A nut holds the worm wheel on an indexer's spindle and must not creep loose as the spindle reverses and the cutter shakes it. This small piece locks it to the spindle wherever it comes tight. The wheel is keyed, so no drive torque reaches the nut, only vibration and a little seal drag.

Radii are from the spindle's axis. The nut is 66 mm across and has twelve M3 holes at a radius of 29 mm in its rear face. The spindle's M50 thread has one lengthwise slot, 8 mm wide, with its floor at 22.3 mm. Behind the nut there is 3.5 mm to the next ring, screw head included, and 34 mm of radius to the surrounding shield. All of it turns together, and coolant gets in.

Annual quantity: 1,200.

Twelve holes are 30° apart, so an arc-shaped slot reaching 15° to either side of the spindle's slot always finds one. That makes the part a flat plate: an arc 7.4 mm wide at 29 mm radius, with a 3.4 mm slot for an M3 screw and a tongue pointing inwards.

The tongue is 7.7 mm wide, for the 8 mm slot, and stops 0.3 mm above its floor. The arc's inner edge clears the thread by 0.3 mm, and its outer edge stays within the nut.

Thickness comes from the 3.5 mm behind the nut. A button head takes 1.65 mm, so a 1.5 mm plate leaves 0.35 mm. The tightened screw holds nut and plate together by friction; the ends of the slot are only a backstop. For so small a load mild steel sheet is enough, laser cut, tumbled and blackened. It needs no bend.

CAD program (CadQuery, mm):

```python
"""Locking pawl. Its tongue lies in the spindle's slot, and its arc reaches a hole wherever the nut comes tight"""

import math
import cadquery as cq

M3_D = 3
PAWL_SLOT = (16, 8, 3.5)
PAWL_FLOOR = 22.3
NUT_CIRCLE = 58
NUT_HOLES, PAWL_T, PAWL_W = 12, 1.5, 7.4


def arc_slot(width):
    """Round-ended slot along the nut's hole circle, one hole pitch long"""
    r, h = NUT_CIRCLE / 2, width / 2
    a = math.pi / NUT_HOLES
    c, s = math.cos(a), math.sin(a)
    inner, outer = r - h, r + h
    tip_x, tip_y = r * c - h * s, r * s + h * c
    return (
        cq.Workplane("XY")
        .moveTo(inner * c, -inner * s)
        .threePointArc((inner, 0), (inner * c, inner * s))
        .threePointArc((tip_x, tip_y), (outer * c, outer * s))
        .threePointArc((outer, 0), (outer * c, -outer * s))
        .threePointArc((tip_x, -tip_y), (inner * c, -inner * s))
        .close()
        .extrude(PAWL_T)
    )


tongue = (
    cq.Workplane("XY")
    .box(4, PAWL_SLOT[1] - 0.3, PAWL_T, centered=(False, True, False))
    .translate((PAWL_FLOOR + 0.3, 0, 0))
)
pawl = arc_slot(PAWL_W).union(tongue).cut(arc_slot(M3_D + 0.4))

result = pawl
```
